We need the deck that lies over the motor of a walking toy dinosaur and ties its two side plates together. Datum: the motor shaft, x to the tail, y from the centre plane.

The deck's underside is 11.4 mm above the shaft. The side plates' inner faces are at y = ±9.4 and they are 2.5 thick, with slots 8.25 x 2.75 at x = -3.5, 20 and 50.5. Tapping screws 2.3 x 7 come in from outside at x = 20 and 50.5. The gearbox, 18.8 wide and ending at x = 25.6, must end up clamped between the plates. Its narrower cradle for the motor can runs on to x = 36.

The neck, 2.5 sheet on edge, enters from the front as far as x = -1. The tail, the same, enters from behind as far as x = 74.5. A twin lead with 0.9 mm cores comes up beside the tail, and a child will pull on it. The body hides anything between x = -22 and 90. Sheet varies by 0.2 mm. Annual need: 20,000.

The gearbox has to be clamped, so the deck must not touch the side plates first. From its front end to x = 36 it is 18.6 mm wide, 0.2 less than the gearbox. Behind that it is the full 18.8.

It is laser-cut from 2.5 mm plywood and painted. Three tabs a side enter the plates. They end 2.1 mm into the plate, 0.4 mm short of the outer face, so a screw head pulls on the plate and not on the tab. In a 2.3 mm plate 0.2 mm of this is left. A tab 0.2 mm longer would come flush there, and the head would bear on both. The four tabs at the screws have a 1.8 mm slit, 7.5 mm deep from the head, and the 2.3 mm thread bites both walls.

Slits 2.75 mm wide take the neck and tail. Their mouths are flared for small hands, and crush nibs 2.42 mm apart steady a sheet of 2.5 mm and give way to a thicker one. A sheet of 2.3 mm keeps 0.12 mm of play. Beside the tail slit is an eye of 2 mm, just enough for the two cores, so a knot below it takes the pull. The 0.5 mm slit from the eye to the rear edge is too narrow for a core to escape.

The part in CadQuery (millimetres):

```python
"""Upper deck. x and y start at the motor shaft and the centre plane; z = 0 is the underside, 11.4 above the shaft."""

from math import copysign
import cadquery as cq

T = 2.5  # plywood, 2.3 to 2.7 as bought
GRIP = 0.08  # the gap between two nibs is so much narrower than a sheet of thickness T
SLIP = 0.25  # every slot is so much wider than the sheet, and the slot of a screwed tab so much longer
NIB_R, NIB_IN = 0.5, 1  # crush nibs steady the sheet in a pushed slot and give way to a thick one
DRAW = 0.1  # the decks stand back beside the gearbox, so that the body screws clamp it between the side plates
LEAD_IN = 0.4  # chamfer on tabs and the mouths of slits
TAB_DEPTH = T - 0.4  # screwed tabs end short, even in a plate of 2.3, so that the head draws the joint tight
SCREW_L = 7
PILOT = 1.8
SCREW_SLIT = SCREW_L + 0.5  # depth of a slit under the screw's head
MOTOR_W = 18.8
CRADLE_END = 36
BAY = MOTOR_W / 2  # side plate; the motor is clamped between the two
FLANK = BAY + T  # outer face of the side plate, under the screw heads
TAB_L = 8
TABS = (-3.5, 20, 50.5)
DECK_FRONT = -16
UPPER_END, UPPER_NECK_SLIT, UPPER_TAIL_SLIT, UPPER_SCREWS = 85, -1, 74.5, TABS[1:]
LEAD_EYE, LEAD_EYE_D, LEAD_SLIT_W = (74.5, -5.5), 2, 0.5  # the slit is narrower than a core, and the eye than the lead's knot


def add_nibs(plate, places):
    """A pair of crush nibs at each of these places along a slot."""
    points = [(x, side * ((T - GRIP) / 2 + NIB_R)) for x in places for side in (-1, 1)]
    return plate.union(cq.Workplane("XY").pushPoints(points).circle(NIB_R).extrude(T))


def cut_slit(plate, mouth, end):
    """A slit along x for the sheet, flared at its mouth, with nibs near both ends."""
    half, inward = (T + SLIP) / 2, copysign(1, end - mouth)
    throat = mouth + inward * LEAD_IN
    edge = [(mouth, half + LEAD_IN), (throat, half), (end, half)]
    corners = edge + [(x, -side) for x, side in edge[::-1]]
    plate = plate.cut(cq.Workplane("XY").polyline(corners).close().extrude(T))
    return add_nibs(plate, (throat + inward * NIB_IN, end - inward * NIB_IN))


# rectangles with a lead-in at each corner
tabs = (
    cq.Workplane("XY")
    .pushPoints([(x, 0) for x in TABS])
    .rect(TAB_L, 2 * (BAY + TAB_DEPTH))
    .extrude(T)
    .edges("|Z")
    .chamfer(LEAD_IN)
)

screw_slits = (
    cq.Workplane("XY")
    .pushPoints([(x, y) for x in UPPER_SCREWS for y in (FLANK, -FLANK)])
    .rect(PILOT, 2 * SCREW_SLIT)
    .extrude(T)
)

lead_slit = (
    cq.Workplane("XY", origin=(*LEAD_EYE, 0))
    .circle(LEAD_EYE_D / 2)
    .extrude(T)
    .union(
        cq.Workplane("XY", origin=(*LEAD_EYE, 0))
        .box(UPPER_END - LEAD_EYE[0], LEAD_SLIT_W, T, centered=(False, True, False))
    )
)

plate = (
    cq.Workplane("XY", origin=(DECK_FRONT, 0, 0))
    .box(UPPER_END - DECK_FRONT, 2 * (BAY - DRAW), T, centered=(False, True, False))
    .union(
        cq.Workplane("XY", origin=(CRADLE_END, 0, 0))
        .box(UPPER_END - CRADLE_END, 2 * BAY, T, centered=(False, True, False))
    )
    .union(tabs)
    .cut(screw_slits)
)
plate = cut_slit(plate, DECK_FRONT, UPPER_NECK_SLIT)
plate = cut_slit(plate, UPPER_END, UPPER_TAIL_SLIT)

result = plate.cut(lead_slit)
```
